For good, this lid shuts a quadcopter's slide-in battery, which customers handle. In mm from the ground and the craft's centre, tail toward +y: the polypropylene tray's rim lies at z 15.7 once its 0.3 energy director has melted, 22.4 wide with 0.8 walls, from y −16.1 to 27.7, where the tray's tail wall rises round the lid. In the craft, rails below reach z 15 behind y 23 and rails above start at z 16.5, both just outside x ±11.4. A rib on the centreline, 0.9 wide, also starts at z 16.5 and runs back from y 32.3. Inside, a charge board 20.4 x 9.8 has its top at z 12.7, centred at y −10.3, with a lamp at x 7.2, y −6.8 and a power socket 10.2 wide at x −4.6, its top at z 15.2; a pouch cell, its underside at z 7, ends at y 31. The tray's sprung catch, top at z 5.75 and free end at y 33.8, is pressed upward by a thumb and must stop after 1.1 of lift. 200,000 a year.

The lid can do more than close the tray: it can also guide the battery and hold what is inside. It is a 0.7 mm plate, widened to 24.6 mm so that its edges run as rails between those of the craft, 0.1 mm below the upper ones. Its front corners are cut back to enter them, and its front edge is bevelled to slip under the craft's middle rib.

Polypropylene matches the tray, so the two weld by ultrasound. Lips 0.7 mm deep locate the lid inside the walls. A weld can't be opened by a customer, which is right for a pouch cell.

Two fingers reach down to z 12.7 and hold the board, and a bar rests on the power socket. Behind the cell, two ribs end at z 6.85 to stop the catch after 1.1 mm. In the craft, the middle rib above backs the lid there. On a loose battery only the weld holds it down, and a weld that ends at y 27.7 is too short: 6 N on the ribs, well within a thumb's push, bends the lid's end up by half a millimetre even if it is clamped across its whole width there, and the catch then reaches the pouch. So the lid's tail spreads to the tray's outline, 26.2 mm at its widest, lies on the tail wall and is welded there too. The catch now pushes only 1.7 mm ahead of that wall, which is 10.4 high and 16.8 wide. The slot round the catch cuts 14 mm of the wall's foot from the tray's floor, so the foot counts as a hinge. With polypropylene at 1300 N/mm², and second moments of 0.72 mm⁴ for the wall and 0.48 for the lid, a hard push of 20 N turns the wall's top by 20 x 1.7 x 10.4 / (3 x 1300 x 0.72) = 0.126 rad, which lifts the ribs by 0.21 mm, and bends the lid by 20 x 1.7³ / (3 x 1300 x 0.48) = 0.05 mm. That is 0.27 mm without any help from the welds at the sides; the catch needs 0.45 mm to touch the pouch. The tray's designer is asked to lower the tail wall by 0.7 mm, to z 15.7 like the rest of the rim, and to carry the energy director along it; this lid doesn't fit the higher wall. A 1 mm hole shows the lamp. The lips, fingers, bar and ribs stand straight down from the plate, so a two-half mould draws them.

The part in build123d (millimetres):

```python
"""Battery lid."""

import math
from build123d import *

SKIN = 0.9
WALL = 0.7
DRAFT = 1.0
RIB_DRAFT = 0.7
SEAM = 16.5  # where the craft's upper rails start
WAIST_X = 14.8
FLANK = [(17.4, -29), (18.1, -10.2), (WAIST_X, -6.6), (WAIST_X, 11), (17.7, 14.2), (15, 29), (8.4, 35.2)]
TAIL_Y = 36.6
BELLY_Z = 2.6
VENT_DEEP = 1
BAY_Z = BELLY_Z + SKIN + VENT_DEEP
BAY_X = 13.2
LATCH_X = 4.5
LATCH_Y = (27.2, 33.8)
PACK_X = 11.2
PACK_FRONT = -16.1
PACK_Z = (BAY_Z + 0.15, SEAM - 0.1)
RAIL_X = 12.3
CAP_Y = 27.2
PACK_SIDE = 0.8
PACK_CORNER = (0.8, 1.2)
TONGUE_T = 1.1
TONGUE_ROOT = 19
LATCH_LIFT = 4.4
CELL = (20, 35, 8)
CELL_Y = 13.5
CHARGER = (20.4, 9.8)
CHARGER_Y = -10.3
CHARGER_Z = 11.9
CHARGE_LAMP = (7.2, 3.5)
POWER_X = -4.6
POWER_WAYS = 4
POWER_PITCH = 2.54
POWER_W = POWER_WAYS * POWER_PITCH
LID_Z = PACK_Z[1] - WALL
PCB_T = 0.8
POWER_Z = CHARGER_Z + PCB_T


def tan(angle):
    return math.tan(math.radians(angle))


def flipped(points):
    return [(-x, y) for x, y in reversed(points)]


def plan(half, front=None, rear=None, inset=0.0, radius=0.0):
    """A symmetric outline from its half; front and rear bow its ends out to that y."""
    with BuildSketch() as outline:
        with BuildLine():
            Polyline(half)
            Polyline(flipped(half))
            for (x, y), bow in ((half[0], front), (half[-1], rear)):
                if bow is None:
                    Line((x, y), (-x, y))
                else:
                    ThreePointArc((x, y), (0, bow), (-x, y))
        make_face()
        if inset:
            offset(amount=-inset, kind=Kind.INTERSECTION)
        if radius:
            fillet(outline.vertices(), radius)
    return outline.face()


def polygon(points):
    return Face(Wire.make_polygon([(*point, 0) for point in points]))


def oblong(x0, x1, y0, y1):
    return polygon([(x0, y0), (x1, y0), (x1, y1), (x0, y1)])


def drawn(face, z0, z1, lean=DRAFT):
    """An outline drawn from z0 to z1, narrowing by its draft."""
    way = Vector(0, 0, math.copysign(1, z1 - z0))
    with BuildPart() as prism:
        extrude(face.translate((0, 0, z0)), abs(z1 - z0), dir=way)
        if lean:
            sides = [side for side in prism.faces() if abs(side.normal_at().Z) < 0.5]
            draft(sides, Plane((0, 0, z0), z_dir=way), lean)
    return prism.solid()


def across(profile, half=40.0):
    """A side view of (y, z) points, drawn across the craft."""
    return Solid.extrude(Plane.YZ.offset(-half) * polygon(profile), (2 * half, 0, 0))


def both_sides(shape):
    return [shape, shape.mirror(Plane.YZ)]


def pack_plan(inset=0.0):
    """From the nose's cut corners to the sloping shoulders and the part of the tail that belongs to the battery."""
    (x0, y0), (x1, y1) = FLANK[-2:]
    x, (wide, long) = BAY_X - 0.1, PACK_CORNER
    return plan([(PACK_X - wide, PACK_FRONT), (PACK_X, PACK_FRONT + long), (PACK_X, CAP_Y), (x, y0 + (x0 - x) * (y1 - y0) / (x0 - x1)), (x1, y1)], None, TAIL_Y, inset)


wide, long = PACK_CORNER
with BuildPart() as lid:
    with BuildSketch(Plane.XY.offset(LID_Z)):
        add(plan([(PACK_X - wide, PACK_FRONT), (RAIL_X, PACK_FRONT + 3 * long), (RAIL_X, CAP_Y + 0.4)]))
        add(pack_plan())  # covers the tray's tail wall, and is welded to it
        with Locations((CHARGE_LAMP[0], CHARGER_Y + CHARGE_LAMP[1])):  # shows the charging lamp
            Circle(0.5, mode=Mode.SUBTRACT)
    extrude(amount=WALL)
    add(across([(PACK_FRONT - 1, PACK_Z[1] - 0.5), (PACK_FRONT + 2, PACK_Z[1] + 0.25), (PACK_FRONT - 1, PACK_Z[1] + 0.25)]), mode=Mode.SUBTRACT)
    # Lips that locate the lid, fingers that hold the board down, and a bar that holds the power socket
    x, y = PACK_X - PACK_SIDE - 0.03, CHARGER_Y + CHARGER[1] / 2 - 0.4
    add(both_sides(drawn(oblong(x - WALL, x, y - 1, CAP_Y - 1), LID_Z, LID_Z - 0.7, 3)))
    add(both_sides(drawn(oblong(x - 1.2, x - 0.2, y - 1.2, y), LID_Z, POWER_Z, DRAFT)))
    add(drawn(oblong(POWER_X - POWER_W / 2 + 0.3, POWER_X + POWER_W / 2, PACK_FRONT + 0.2, PACK_FRONT + 0.2 + WALL), LID_Z, POWER_Z + POWER_PITCH, 0))
    # Two ribs behind the cell stop the catch before it reaches the pouch
    stop = PACK_Z[0] + TONGUE_T + (LATCH_Y[1] - TONGUE_ROOT - 0.5) * tan(LATCH_LIFT)
    add(both_sides(drawn(oblong(LATCH_X - 0.5 - WALL / 2, LATCH_X - 0.5 + WALL / 2, CELL_Y + CELL[1] / 2 + 0.7, LATCH_Y[1] + 0.8), stop, LID_Z, -RIB_DRAFT)))

result = lid.part
```
